Design the driver that passes torque from a 5 mm axle to a wheel with the common 12 mm hexagon socket (12.1 mm over flats, 1.6 mm corner radii, 4 mm deep). The wheel's socket floor is clamped against the driver's outer face by an axle nut; from that face inward, a 2 mm cross pin, 10 mm long, has its axis at 3.8 mm, and a bearing's inner ring, 6.8 mm across, begins at 5.5 mm on the steered wheels and 6.5 mm on the others, with a wider outer ring that must not be touched. Nor must the fixed housing's rim, 9 mm in bore, which begins at 5.5 mm on those others. One jammed wheel can take 3 N m, in grit and water, and 1,200 pieces are needed a year.

Torque comes in through the pin and leaves through the flats, so the part is a short hexagon with a slot across its inner face. I mill it from 6061, slot side first, then face it and anodise it.

The hexagon is 11.96 mm over its flats, with 1.8 mm corners that clear the socket's 1.6 mm. It is 5 mm thick. The slot is 2.2 mm wide and deep, and its floor rests on the pin, so the nut clamps wheel, hub and pin together. The slot is open at both ends; the wheel's socket reaches 1.2 mm over them and keeps the pin in.

At 3 N m each end of the pin presses with about 3,000 / (2 x 3.8) = 395 N. The pin is round and the slot's side flat, so they meet along a line, and the side yields until it carries. At about three times the 275 MPa at which 6061-T6 yields, that takes 395 / 825 = 0.48 mm2, a dent 0.2 mm wide along 2.4 mm. The pin's 0.1 mm of play on each side lets it turn, so its tips bite first, but no deeper than about 0.1 x 2.4 / 5 = 0.05 mm. A jam therefore marks the slot and adds a little play, and the hub still drives. A 6.8 mm boss stands 0.4 mm out of the inner face, so only the bearing's inner ring can be touched on the steered wheels. On the others the boss stops 1.1 mm short of that ring, and the hexagon 0.5 mm short of the housing's rim.

CAD program (build123d, mm):

```python
"""Hex hub. Its outer face lies on z = 0; the drive pin lies in its slot."""

from build123d import *

SHAFT_D = 5
HEX_AF = 12
HEX_T = 5
HIGH = (Align.CENTER, Align.CENTER, Align.MAX)
PIN_SLOT, HEX_BOSS_D = 2.2, 6.8

with BuildPart() as hub:
    with BuildSketch() as hexagon:
        RegularPolygon(HEX_AF / 2 - 0.02, 6, major_radius=False)
        fillet(hexagon.vertices(), 1.8)
    extrude(amount=-HEX_T)
    Cylinder(HEX_BOSS_D / 2, HEX_T + 0.4, align=HIGH)
    Cylinder((SHAFT_D + 0.1) / 2, HEX_T + 0.4, align=HIGH, mode=Mode.SUBTRACT)
    with Locations((0, 0, PIN_SLOT - HEX_T)):
        Box(16, PIN_SLOT, 3, align=HIGH, mode=Mode.SUBTRACT)

result = hub.part
```
